The fork carries a robot's hand between two cheeks. Datum: wrist centre; x forward, bend axis along y, millimetres.

- Behind: flange at x -205, spigot 140 x 5, ten M8 threads on a 186 circle in two groups of five, 17° apart, centred top and bottom. On the same circle, 39° up from +y, an 8 mm dowel pin stands out 10.
- At -y: bend reducer, flange 189 seated at y -76, body 160, sixteen M6 on 174.
- At +y: bearing 90 x 115 x 13, outer face at y 90, with a seal 90 x 110 x 12 inside it.
- Cross shafts at x -140: bearings 30 x 42 x 7 between y -60 and -95, and 15 x 32 x 9 between 44 and 85. Mitre gears meet between them; spur gears run outside both cheeks, under covers. All in grease.
- The hand swings ±125°; its nose widens from 110 outward.
- Load: 165 kg at 535 from the bend axis; drive peak 2,250 N m.
- 200 a year.

Cheeks, gear room and flange must stay in line under load, so they are one ductile iron sand casting with two cores. At the rear flange the payload makes 1,619 N x 0.74 m = 1,198 N m.

The cheeks' inner faces stand 60 mm from the middle. The reducer's cheek is 40 mm thick and 105 mm in radius. That leaves 10 mm of iron round the reducer's flange and 5 mm to the hand's nose, or about 3 mm at the ends of its swing, where the nose passes the cheek's straight flank. On the bend axis the other cheek holds only a bearing and its seal, so 30 mm and a radius of 72 are enough.

Both cheeks taper to heels of 47 mm radius over the cross shafts. The cored room between the heels opens to the rear, where the drive shafts enter. A 36 mm web ties heels and flange together.

The outer faces are milled flat at y -100 and +90 for the gear covers. Each shaft's two bearings share one bore, closed by a circlip, so they stay in line. Drilled ways lead grease from the mitre gears to both covers.

The part in build123d (millimetres):

```python
"""Wrist fork."""

import math
from functools import cache
from typing import NamedTuple
from build123d import *

PITCH = {3: 0.5, 4: 0.7, 5: 0.8, 6: 1, 8: 1.25, 10: 1.5, 12: 1.75, 16: 2, 20: 2.5}
TAP_DRILL = {3: 2.5, 4: 3.3, 5: 4.2, 6: 5, 8: 6.8, 10: 8.5, 12: 10.2, 16: 14, 20: 17.5}
CLEARANCE = {3: 3.4, 4: 4.5, 5: 5.5, 6: 6.6, 8: 9, 10: 11, 12: 13.5, 16: 17.5, 20: 22}
COUNTERBORE = {4: 8, 5: 10, 6: 11, 8: 15, 10: 18, 12: 20, 16: 26, 20: 33}
STOCK = 3  # on cast faces that are machined
LEAD_IN = 0.8  # chamfer at the mouth of a seat
DOWEL_PLAY = 0.02  # in the piece that is pushed over a dowel
SLOT_PLAY = (0.04, 2)  # across and along the slot of a dowel that only clocks its piece
WAYS = {"+X": (1, 0, 0), "-X": (-1, 0, 0), "+Y": (0, 1, 0), "-Y": (0, -1, 0), "+Z": (0, 0, 1), "-Z": (0, 0, -1)}


def facing(way, x=0, y=0, z=0):
    """The plane through a point that looks along an axis."""
    return Plane(origin=(x, y, z), x_dir=(0, 1, 0) if "X" in way else (1, 0, 0), z_dir=WAYS[way])


def polar(radius, angle):
    return radius * math.cos(math.radians(angle)), radius * math.sin(math.radians(angle))


def on_circle(d, angles, first=0):
    """Points on a bolt circle: so many evenly spaced, or at the angles listed."""
    if isinstance(angles, int):
        angles = [first + 360 * k / angles for k in range(angles)]
    return tuple(polar(d / 2, a) for a in angles)


CENTRE = ((0, 0),)


class Holes(NamedTuple):
    """Like holes that go into a face; the plane looks out of the metal."""

    face: Plane
    points: tuple
    d: float
    depth: float
    tap: int = 0
    thread: float = 0  # length of the thread
    pitch: float = 0
    kind: str = "drill"  # or "flat", "ream"


def tapped(face, points, size, thread, through=False):
    depth = thread if through else thread + 3 * PITCH[size]
    return Holes(face, points, TAP_DRILL[size], depth, size, thread, PITCH[size])


class Bolts(NamedTuple):
    """A screwed joint: socket screws that pass through `grip` of one piece into the thread of another."""

    size: int
    length: int
    grip: float
    points: tuple

    def threads(self, face, through=0):
        return tapped(face, self.points, self.size, through or self.length - self.grip + 2 * PITCH[self.size], bool(through))

    def clearance(self, face, sunk=0):
        """face: the joint face, looking toward the heads. sunk: depth of the counterbore or spot face."""
        top = face.offset(self.grip + sunk)
        holes = [Holes(top, self.points, CLEARANCE[self.size], self.grip + sunk + 1)]
        return holes + [Holes(top, self.points, COUNTERBORE[self.size], sunk, kind="flat")] if sunk else holes

    def places(self, face):
        return [face.location * Pos(x, y, self.grip) for x, y in self.points]


class Slot(NamedTuple):
    """A short slot along the x of a plane that looks out of the metal."""

    face: Plane
    width: float
    length: float
    depth: float


class Dowels(NamedTuple):
    """ISO 2338 pins that are pressed so `deep` into one piece and clock another. face: the joint face, looking out of the first."""

    d: int
    length: int
    deep: float
    points: tuple

    def seats(self, face):
        return Holes(face, self.points, self.d, self.deep, kind="ream")

    def sockets(self, face, through=0):
        return Holes(-face, tuple((x, -y) for x, y in self.points), self.d + DOWEL_PLAY, through or self.length - self.deep + 1, kind="ream")

    @property
    def first(self):
        return self._replace(points=self.points[:1])

    def slot(self, face, through=0):
        """For the last pin. It points at the pilot or the pin that locates the piece, so their distance may stray."""
        *_, locator, pin = [face.from_local_coords(p) for p in CENTRE + self.points]
        across, along = SLOT_PLAY
        return Slot(Plane(pin, pin - locator, -face.z_dir), self.d + across, self.d + along, through or self.length - self.deep + 1)


class Seat(NamedTuple):
    """A machined round recess or bore, with a lead-in."""

    face: Plane
    d: float
    depth: float
    lead: float = LEAD_IN


class Pad(NamedTuple):
    """A face that is milled flat: size is a diameter, the sides of a rectangle with round corners, or a sketch."""

    face: Plane
    size: object
    height: float = 8


class Bearing(NamedTuple):
    bore: float
    outer: float
    width: float

    @property
    def tight_seat(self):
        """N7, for an outer ring that no circlip or cover holds."""
        return self.outer - 0.02


class Reducer(NamedTuple):
    """A bought cycloidal reducer. Lengths run back from the carrier's output face, which lies on z = 0."""

    flange_d: float
    body_d: float
    carrier_d: float
    flange_from: float
    flange_to: float
    length: float
    input_d: float
    ratio: float
    bearing: Bearing
    case: Bolts
    carrier: Bolts
    dowel: Dowels


class Gear(NamedTuple):
    module: float
    teeth: int
    face: float

    @property
    def tip(self):
        return self.module * (self.teeth / 2 + 1)

    def centres(self, mate):
        return self.module * (self.teeth + mate.teeth) / 2

    def meshing(self, mate, way, turn):
        """How far a mate that stands in the direction `way` is turned, when this gear is turned so far."""
        return (way + 180 + (180 - (turn - way) * self.teeth) / mate.teeth) % (360 / mate.teeth)


ZERO_HOLE = (6, 8)  # diameter and depth: a gauge bar drops into a pair of these across each joint when it stands at rest, as drawn
BEND = Reducer(
    189, 160, 130, 40, 56, 64, 26, 100, Bearing(124, 148, 10),
    Bolts(6, 30, 16, on_circle(174, 16, 11.25)), Bolts(10, 70, 53, on_circle(100, range(60, 301, 24))), Dowels(8, 20, 10, on_circle(100, (36,))),
)
B6002 = Bearing(15, 32, 9)
B6806 = Bearing(30, 42, 7)
B6818 = Bearing(90, 115, 13)
LARGE_SEAL = Bearing(90, 110, 12)
CIRCLIP = {32: (33.7, 1.3, 1.2), 42: (44.5, 1.85, 1.75)}  # DIN 472 by bore: groove diameter and width, ring thickness
WRIST_GEAR, WRIST_IDLER = Gear(2, 26, 12), Gear(2, 44, 13)  # gear, idler and gear lie in a row on each cheek
WRIST_CENTRES = 2 * WRIST_GEAR.centres(WRIST_IDLER)
GEAR_NOSE = -5
FORK_BACK, FORK_R, FORK_SPIGOT = -205, 105, (140, 5)
CHEEK, NEAR_Y, FAR_Y = 60, 100, 90  # the inner faces; the outer face on the bend reducer's side, and on the side of the twist's gears
NEAR_R, FAR_R, HEEL_R = 105, 72, 47
FORK_BOLTS = Bolts(8, 30, 14, on_circle(186, [*range(56, 125, 17), *range(236, 305, 17)]))
FORK_DOWEL = Dowels(8, 20, 10, on_circle(186, (39,)))
NEAR_FACE, FAR_FACE = facing("-Y", y=-NEAR_Y), facing("+Y", y=FAR_Y)
BEND_FACE = NEAR_FACE.offset(-BEND.length)
BEND_INLET = facing("-Z", 0, 9 - NEAR_Y, 1 - NEAR_R), CENTRE
FORK_PORTS = facing("-Z", -165, 0, -61), ((0, 12), (0, -12))
LARGE_BACK = 60
SMALL_SEATS, LARGE_SEATS = (44, FAR_Y + GEAR_NOSE), (LARGE_BACK, NEAR_Y + GEAR_NOSE)  # outer faces of a stub shaft's two bearings
COVER_FLANGE = 12


def outline(points):
    """A closed sketch through (x, y) or (x, y, corner radius)."""
    with BuildSketch() as flat:
        with BuildLine():
            Polyline(*[p[:2] for p in points], close=True)
        make_face()
        for p in points:
            if len(p) > 2:
                fillet(flat.vertices().sort_by_distance((*p[:2], 0))[0], p[2])
    return flat.face()


def teardrop(r0, r1, at):
    """A circle about the origin, another about `at`, and their tangents."""
    way = math.degrees(math.atan2(at[1], at[0]))
    turn = math.degrees(math.acos((r0 - r1) / math.hypot(*at)))
    big = [Vector(polar(r0, way + a)) for a in (turn, 180, -turn)]
    small = [Vector(at) + Vector(polar(r1, way + a)) for a in (-turn, 0, turn)]
    with BuildSketch() as flat:
        with BuildLine():
            ThreePointArc(*big)
            Line(big[2], small[0])
            ThreePointArc(*small)
            Line(small[2], big[0])
        make_face()
    return flat.face()


def disc(r, at=(0, 0)):
    with BuildSketch() as flat:
        with Locations(at):
            Circle(r)
    return flat.face()


def oblong(length, width, r, at=(0, 0)):
    with BuildSketch() as flat:
        with Locations(at):
            RectangleRounded(length, width, r)
    return flat.face()


def turned(profile, face=Plane.XY):
    """A (radius, height) profile revolved about a plane's normal."""
    with BuildPart() as body:
        revolve(Plane.XZ * (profile if isinstance(profile, Face) else outline(profile)), Axis.Z)
    return face * body.solid()


def ring(inner_d, outer_d, start, end):
    return turned([(inner_d / 2, start), (outer_d / 2, start), (outer_d / 2, end), (inner_d / 2, end)])


def lofted(face, *levels, ruled=False):
    """A solid through (height, sketch) pairs over a plane."""
    with BuildPart() as body:
        loft([face.offset(height) * sketch for height, sketch in levels], ruled=ruled)
    return body.solid()


def prism(face, sketch, start, end):
    with BuildPart() as body:
        extrude(face.offset(start) * sketch, end - start, dir=face.z_dir)
    return body.solid()


def drafted(face, length, width, r, start, parting, end, at=(0, 0), draft=2):
    """A block with round corners that has draft both ways from the parting."""
    levels = sorted({start, min(max(parting, start), end), end})
    less = [abs(h - parting) * math.tan(math.radians(draft)) for h in levels]
    return lofted(face, *[(h, oblong(length - 2 * s, width - 2 * s, max(r - s, 2), at)) for h, s in zip(levels, less)], ruled=True)


def remove(*solids):
    add(list(solids), mode=Mode.SUBTRACT)


def pad_outline(size):
    return size if isinstance(size, Face) else oblong(*size, 21) if isinstance(size, tuple) else disc(size / 2)


def mill_pads(*pads):
    for face, size, height in pads:
        remove(prism(face, pad_outline(size), 0, height))


def bore(*seats):
    remove(*[turned([(0, -depth), (d / 2, -depth), (d / 2, -lead), *[(d / 2 + lead, 0)] * (lead > 0), (0, 0)], face) for face, d, depth, lead in seats])


def drill(*patterns):
    tools = []
    for h in patterns:
        r = h.d / 2
        side = [(r, -h.depth), (r, 0)]
        if h.tap:
            side = [(r, -h.depth), (r, -h.thread)] * (h.depth > h.thread) + [(h.tap / 2, -h.thread), (h.tap / 2, 0)]
        tool = turned([(0, -h.depth), *side, (0, 0)])
        tools += [h.face.location * Pos(*p) * tool for p in h.points]
    remove(*tools)


def circlip_groove(face, d):
    """face: where the ring bears on the bearing."""
    remove(prism(face, disc(CIRCLIP[d][0] / 2), 0, CIRCLIP[d][1]))


def zero_hole(rim):
    d, depth = ZERO_HOLE
    return Holes(rim.offset(2), CENTRE, d, depth + 2, kind="ream")


def grease_port(face, points, depth, spot=2):
    """M10 x 1 for a DIN 71412 nipple or a plug, with a spot face on cast skin."""
    return [Holes(face, points, 9, depth, 10, 10, 1)] + [Holes(face.offset(spot), points, 18, spot, kind="flat")] * (spot > 0)


ALONG_X, ACROSS = facing("+X"), facing("-Y")
HEEL = (-WRIST_CENTRES, 0)


@cache
def fork_body():
    inner, high = CHEEK, NEAR_R + 5
    with BuildPart() as cheeks:
        for way, s, r, outer in (("-Y", -1, NEAR_R, NEAR_Y), ("+Y", 1, FAR_R, FAR_Y)):
            add(lofted(facing(way), (inner - 1, teardrop(r, 53, HEEL)), (outer + 6, teardrop(r, HEEL_R, HEEL))))
            remove(prism(ALONG_X, outline([(s * (outer + 4.5), 0), (s * (outer + 2), high), (s * 120, high), (s * 120, -high), (s * (outer + 2), -high)]), -210, high))  # draft from the parting
        remove(prism(ALONG_X, outline([(inner, 0), (inner + 2.5, high), (-inner - 2.5, high), (-inner, 0), (-inner - 2.5, -high), (inner + 2.5, -high)]), -210, high))
    with BuildPart() as body:
        add(turned([(0, FORK_BACK - 2), (FORK_R, FORK_BACK - 2), (FORK_R, FORK_BACK + 15.5, 2), (80, FORK_BACK + 17.5, 5), (66, -160, 30), (44, -135), (0, -135)], ALONG_X))
        add(turned([(0, -inner - 8), (50, -inner - 8), (54, -inner - 2), (54, inner + 2), (50, inner + 8), (0, inner + 8)], facing("-Y", HEEL[0])))
        add(cheeks.part)
        add(drafted(Plane.XY, 36, 168, 4, -34, 0, 34, (FORK_BACK + 28, 0)))  # web between the heels and the flange
    return body.part


@cache
def fork_rooms():
    with BuildPart() as gears:
        add(prism(ACROSS, outline([(FORK_BACK - 8, 43), (HEEL[0] + 43, 43, 42), (HEEL[0] + 43, -43, 42), (FORK_BACK - 8, -43)]), 3 - SMALL_SEATS[0], LARGE_SEATS[0] - 2))
        fillet([e for e in gears.edges() if abs((e % 0.5).Y) < 0.1 and (e @ 0.5).X > FORK_BACK], 12)
    far, near, flange = [d / 2 - 4 for d in (LARGE_SEAL.outer, BEND.body_d, BEND.flange_d + 1)]
    step = STOCK - BEND_FLANGE_FACE.origin.Y
    return [gears.part, turned([(0, -FAR_Y - 8), (far, -FAR_Y - 8), (far, 0), (near, 0), (near, step), (flange, step), (flange, NEAR_Y + 8), (0, NEAR_Y + 8)], ACROSS)]


COVER_LAND = 5.5  # from a cover's edge to its screws and dowels


def on_flanks(r, *shares):
    """Points on both straight sides of a cover, each a share of the way from its head to its heel."""
    turn = math.degrees(math.acos((HEEL_R - r) / WRIST_CENTRES))
    head, heel = Vector(polar(r - COVER_LAND, turn)), Vector(HEEL) + Vector(polar(HEEL_R - COVER_LAND, turn))
    return tuple((p.X, s * p.Y) for p in [head + (heel - head) * share for share in shares] for s in (1, -1))


def cover_bolts(r):
    heel = tuple((HEEL[0] + x, y) for x, y in on_circle(2 * (HEEL_R - COVER_LAND), (145, 215)))
    return Bolts(4, 20, COVER_FLANGE - 1, on_circle(2 * (r - COVER_LAND), range(-100, 101, 40)) + on_flanks(r, 0.25, 0.8) + heel)


def cover_dowels(r):
    return Dowels(5, 12, 6, on_flanks(r, 0.6))


NEAR_HEEL, FAR_HEEL = facing("-Y", HEEL[0], -NEAR_Y), facing("+Y", HEEL[0], FAR_Y)
BEND_FLANGE_FACE = BEND_FACE.offset(BEND.flange_from)
FORK_PADS = {"back": Pad(facing("-X", FORK_BACK), 220), "near": Pad(facing("-Y", -38, -NEAR_Y), (302, 230), 6), "far": Pad(facing("+Y", -54, FAR_Y), (270, 164), 6)}
FORK_SEATS = {
    "spigot": Seat(FORK_PADS["back"].face, FORK_SPIGOT[0], FORK_SPIGOT[1] + 1),
    "flange": Seat(NEAR_FACE, BEND.flange_d + 1, BEND.length - BEND.flange_from),
    "reducer": Seat(BEND_FLANGE_FACE, BEND.body_d, 17),
    "large stub": Seat(NEAR_HEEL, B6806.outer, NEAR_Y - LARGE_SEATS[0]),
    "bearing": Seat(FAR_FACE, B6818.tight_seat, B6818.width),
    "seal": Seat(FAR_FACE.offset(-B6818.width), LARGE_SEAL.outer, LARGE_SEAL.width + 1),
    "small stub": Seat(FAR_HEEL, B6002.outer, FAR_Y - SMALL_SEATS[0]),
}
FORK_HEAD_SEAT = 171  # the front of the flange is milled down to this for the screws' heads
FORK_GROOVES = [(NEAR_HEEL.offset(GEAR_NOSE), B6806.outer), (FAR_HEEL.offset(GEAR_NOSE), B6002.outer)]
FORK_HOLES = [
    Holes(FAR_HEEL, CENTRE, 27, 52, kind="flat"),
    Holes(NEAR_HEEL, CENTRE, 38, 45, kind="flat"),
    *[Holes(heel, ((30, 0),), 9, 52) for heel in (NEAR_HEEL, FAR_HEEL)],  # grease ways from the mitre gears' room to both covers
    FORK_DOWEL.sockets(facing("+X", FORK_BACK), FORK_BOLTS.grip + 1),
    Holes(FORK_PADS["back"].face, FORK_BOLTS.points, CLEARANCE[FORK_BOLTS.size], FORK_BOLTS.grip + 1),
    BEND.case.threads(BEND_FLANGE_FACE, 17),
    cover_bolts(NEAR_R).threads(NEAR_FACE),
    cover_bolts(FAR_R).threads(FAR_FACE),
    cover_dowels(NEAR_R).seats(NEAR_FACE),
    cover_dowels(FAR_R).seats(FAR_FACE),
    *grease_port(*FORK_PORTS, 19, 13),
    *grease_port(*BEND_INLET, 10),
    zero_hole(facing("+Z", 0, CHEEK + 10, FAR_R)),
]

with BuildPart() as fork:
    add(fork_body())
    remove(*fork_rooms())
    mill_pads(*FORK_PADS.values())
    bore(*FORK_SEATS.values())
    remove(facing("+X", FORK_BACK) * ring(FORK_HEAD_SEAT, 220, FORK_BOLTS.grip, FORK_BOLTS.grip + 4))
    for face, d in FORK_GROOVES:
        circlip_groove(face, d)
    drill(*FORK_HOLES)

result = fork.part
```
